- End housing of a 60 x 60 mm belt unit. It holds the idler, the end of the cover strip and the means of tensioning.
- Datum: x outward from the body's end face, z from its underside.
- It goes over an end plate 9 mm thick and up to 54 mm wide, with M3 cross threads at x = 4.5, z = 22.5 on both sides.
- Idler: 52 mm in diameter and 29 mm wide with its flanges, axis at z = 30.5, sliding between x = 36.5 and 41.2. It lies in the belt's loop when the housing is pushed on.
- Two round caps, 55 mm with a 58.2 x 1.5 mm rim, carry the axle from the sides. The belt pulls them toward the body with 1,200 N each.
- Two M5 screws in line with x, at y = ±21.5, z = 30.5, set the tension from outside; heads 8.5 mm.
- Strip: 31 mm wide at z = 60. Its clamp is 31.8 mm wide, fills x = 27 to 53 and z = 57 to 63.8, and needs 3 mm of take-up, by two M3 screws at y = ±12.5, z = 59.5. A lid 50.8 x 31.8 x 2 mm covers it; two M3 set screws grip its rib, which hangs 3.4 mm down at x = 11.
- The body's side slots, at z = 11, take M5 square nuts, 8 x 2.7 mm, which go in at the slots' ends.
- Each side has four M5 threads 9 mm deep, in a 50 mm square round x = 40, z = 30.5, as on the drive housing.
- No opening over 1 mm; 500 a year.

The housing has to swallow an idler that already lies in its belt, and still hold an axle square to the unit. I mill it from 6061-T6 plate, 72 x 60 x 66 mm, and anodise it black.

A window 32 mm wide and 56 mm high opens toward the body. It leaves the flanged idler 1.5 mm a side. One 55 mm bore crosses the whole width at x = 40 and seats both caps, so they are in line by one cut. The bore also gives the flanges room: at full tension they reach 27.2 mm from its centre, against 27.5 mm.

The belt's pull goes from the caps into the bore and presses the housing against the body, so the small cross screws only keep it in place.

Two 9 mm holes run from the end face to the tension screws. Their heads fill these to 0.25 mm all round. The strip enters through a round-ended slot, with 0.7 mm beside each edge at its widest and 0.5 mm at the strip's height, and its clamp slides in a 49 mm pocket under the lid.

The model, in CadQuery:

```python
"""Idler housing."""

import cadquery as cq

PITCH = {2: 0.4, 2.5: 0.45, 3: 0.5, 4: 0.7, 5: 0.8, 6: 1}  # ISO 261 coarse threads
CLEARANCE = {2: 2.4, 2.5: 2.9, 3: 3.4, 4: 4.5, 5: 5.5, 6: 6.6}  # ISO 273 medium holes
COUNTERBORE = {3: 6, 4: 7.5, 5: 9.5, 6: 10.5}  # for ISO 4762 heads
COUNTERSINK = 2.24  # ISO 10642 head, in thread diameters
RUN_OUT = 3  # pitches drilled beyond a blind thread
SQUARE_NUT = {4: (7, 2.2), 5: (8, 2.7), 6: (10, 3.2)}  # DIN 562, side and thickness; the bodies' slots take them
DIE_RADIUS = 0.4  # least corner of an extrusion
BEARING_LEAD_IN = 0.3
NOTCH_R = 1.6
PROFILE_PLAY = 0.3  # a side, where one profile lies in another
MOTOR_SQUARE = 50


class Belt:
    """Size 60 unit with a toothed belt."""

    # body
    width, height = 60, 60
    slots = [(11, 6, 1.8, 5)]  # height, mouth, lip, and the thread of its square nuts
    strip_w = 31
    # end housings
    end_l, end_h = 72, 66
    axis_z = 30.5
    notches = (10,)  # their length, for each slot; the square nuts go in there
    motor_thread, motor_depth = 5, 9
    pull_holes, pull_screw, pull_sink = [(-12.5, 59.5), (12.5, 59.5)], (3, 20), 5
    clamp_floor = 3


PULLEY_X = 40  # from the housing's inner face
PULLEY_BEARING = (35, 55, 10)  # 6907 C3
CAP_D = 58.5
CAP_T = 1.5
HOUSING_CHAMFERS = ((6, 4), (3, 3))  # inner and outer top edge
WINDOW = (28.8, 56, 36, 5.5)  # width, height, depth, radius of the belt's way
END_PLATE_T, END_PLATE_PLAY = 9, 0.1
END_PLATE = [(23.6, 10, 3), (23.6, 18, 4), (27, 21, 4), (27, 59, 3)]  # half the outline
SOCKET_DEPTH, STRIP_SLOT_DEPTH = END_PLATE_T + 0.2, END_PLATE_T + 1
CROSS_SCREW_AT = (4.5, 22.5)
CROSS_SCREW = (3, 10)
CROSS_SET_AT = (3.5, 56.5)
LID_X, LID, LID_R = 7, (51, 32, 2), 3
LID_LEDGE = 2
LID_SET_XS, LID_SET_Z, LID_SET = (11, 44.5), 62, (3, 12)  # the first pair grips the lid, the second locks the strip clamp
STRIP_SLOT, STRIP_SLOT_PLAY = (57.7, 60.9), 0.7  # floor and roof, and how far its round ends reach past each edge of the strip
IDLER_WINDOW_W = 32  # the idler goes in with its flanges
DRAW_Y = 21.5
DRAW_BORE = 9


def core_d(size):
    return round(size - PITCH[size], 2)


def slot_chamber(lip, nut):
    """Width of a body's slot behind its lips, and its depth from the face."""
    side, thick = SQUARE_NUT[nut]
    return side + 2 * PROFILE_PLAY, lip + thick + 2 * DIE_RADIUS


def end_plate_socket():
    right = [(y, z) for y, z, _ in END_PLATE]
    left = [(-y, z) for y, z in reversed(right)]
    socket = (
        cq.Workplane("YZ")
        .polyline(right + left)
        .close()
        .offset2D(END_PLATE_PLAY, "intersection")
        .extrude(SOCKET_DEPTH)
    )
    # the second corner is hollow, so the play makes its radius smaller
    for (_, z, r), turn in zip(END_PLATE, (1, -1, 1, 1)):
        socket = (
            socket.edges("|X")
            .filter(lambda e: abs(e.Center().z - z) < 0.5)
            .fillet(r + turn * END_PLATE_PLAY)
        )
    return socket


u, w = Belt, Belt.width / 2
lid_l, lid_w, lid_t = LID
(inner_x, inner_z), (outer_x, outer_z) = HOUSING_CHAMFERS

part = (
    cq.Workplane("XZ")
    .polyline([
        (0, 0),
        (u.end_l, 0),
        (u.end_l, u.end_h - outer_z),
        (u.end_l - outer_x, u.end_h),
        (inner_x, u.end_h),
        (0, u.end_h - inner_z),
    ])
    .close()
    .extrude(w, both=True)
)

# socket for the end plate
part = part.cut(end_plate_socket())

# the belt's way
belt_way = (
    cq.Workplane("XY")
    .box(WINDOW[2], IDLER_WINDOW_W, WINDOW[1], centered=(False, True, True))
    .edges("|X")
    .fillet(WINDOW[3])
    .translate((0, 0, u.axis_z))
)
part = part.cut(belt_way)

# the strip's way
strip_way = (
    cq.Workplane("YZ")
    .center(0, sum(STRIP_SLOT) / 2)
    .slot2D(u.strip_w + 2 * STRIP_SLOT_PLAY, STRIP_SLOT[1] - STRIP_SLOT[0])
    .extrude(STRIP_SLOT_DEPTH)
)
part = part.cut(strip_way)

# rooms at the ends of the body's slots, through which the square nuts go in
for (z, _, lip, nut), length in zip(u.slots, u.notches):
    high, deep = slot_chamber(lip, nut)
    notch = cq.Workplane("XY").box(2 * length, deep, high).edges("|Y").fillet(NOTCH_R)
    for side in (-1, 1):
        part = part.cut(notch.translate((0, side * (w - deep / 2), z)))

# lid seat, strip clamp pocket
for length, depth in ((lid_l, lid_t), (lid_l - LID_LEDGE, u.end_h - u.height + u.clamp_floor)):
    pocket = (
        cq.Workplane("XY")
        .box(length, lid_w, depth, centered=(False, True, False))
        .edges("|Z")
        .fillet(LID_R)
        .translate((LID_X, 0, u.end_h - depth))
    )
    part = part.cut(pocket)

# bearing bore with its lead-ins and cap seats
bore_r, cap_r, cap_y = PULLEY_BEARING[1] / 2, CAP_D / 2, w - CAP_T  # H7
bore = (
    cq.Workplane("XY", origin=(PULLEY_X, 0, u.axis_z))
    .polyline([
        (0, -w),
        (cap_r, -w),
        (cap_r, -cap_y),
        (bore_r + BEARING_LEAD_IN, -cap_y),
        (bore_r, -cap_y + BEARING_LEAD_IN),
        (bore_r, cap_y - BEARING_LEAD_IN),
        (bore_r + BEARING_LEAD_IN, cap_y),
        (cap_r, cap_y),
        (cap_r, w),
        (0, w),
    ])
    .close()
    .revolve(360, (0, 0), (0, 1))
)
part = part.cut(bore)

outer_face = cq.Workplane("YZ", origin=(u.end_l, 0, 0))
part = (
    part.copyWorkplane(outer_face)
    .pushPoints(u.pull_holes)
    .cboreHole(
        CLEARANCE[u.pull_screw[0]],
        COUNTERBORE[u.pull_screw[0]],
        u.pull_sink,
        u.end_l - LID_X - lid_l + 2 * LID_LEDGE,
    )
)
# the ways to the tension screws
part = (
    part.copyWorkplane(outer_face)
    .pushPoints([(-DRAW_Y, u.axis_z), (DRAW_Y, u.axis_z)])
    .hole(DRAW_BORE, u.end_l - PULLEY_X)
)

for side in (-1, 1):
    # local x runs along -side * x, local y along z
    face = cq.Workplane(cq.Plane(origin=(0, side * w, 0), xDir=(-side, 0, 0), normal=(0, side, 0)))
    part = (
        part.copyWorkplane(face)
        .center(-side * PULLEY_X, u.axis_z)
        .rarray(MOTOR_SQUARE, MOTOR_SQUARE, 2, 2)
        .cboreHole(
            core_d(u.motor_thread),
            u.motor_thread,
            u.motor_depth,
            u.motor_depth + RUN_OUT * PITCH[u.motor_thread],
        )
    )
    part = (
        part.copyWorkplane(face)
        .pushPoints([(-side * x, LID_SET_Z) for x in LID_SET_XS])
        .hole(LID_SET[0], w - lid_w / 2 + 1)
    )
    part = (
        part.copyWorkplane(face)
        .pushPoints([(-side * CROSS_SET_AT[0], CROSS_SET_AT[1])])
        .hole(CROSS_SCREW[0], END_PLATE_T)
    )
    part = (
        part.copyWorkplane(face)
        .pushPoints([(-side * CROSS_SCREW_AT[0], CROSS_SCREW_AT[1])])
        .cskHole(CLEARANCE[CROSS_SCREW[0]], COUNTERSINK * CROSS_SCREW[0], 90, END_PLATE_T)
    )

result = part
```
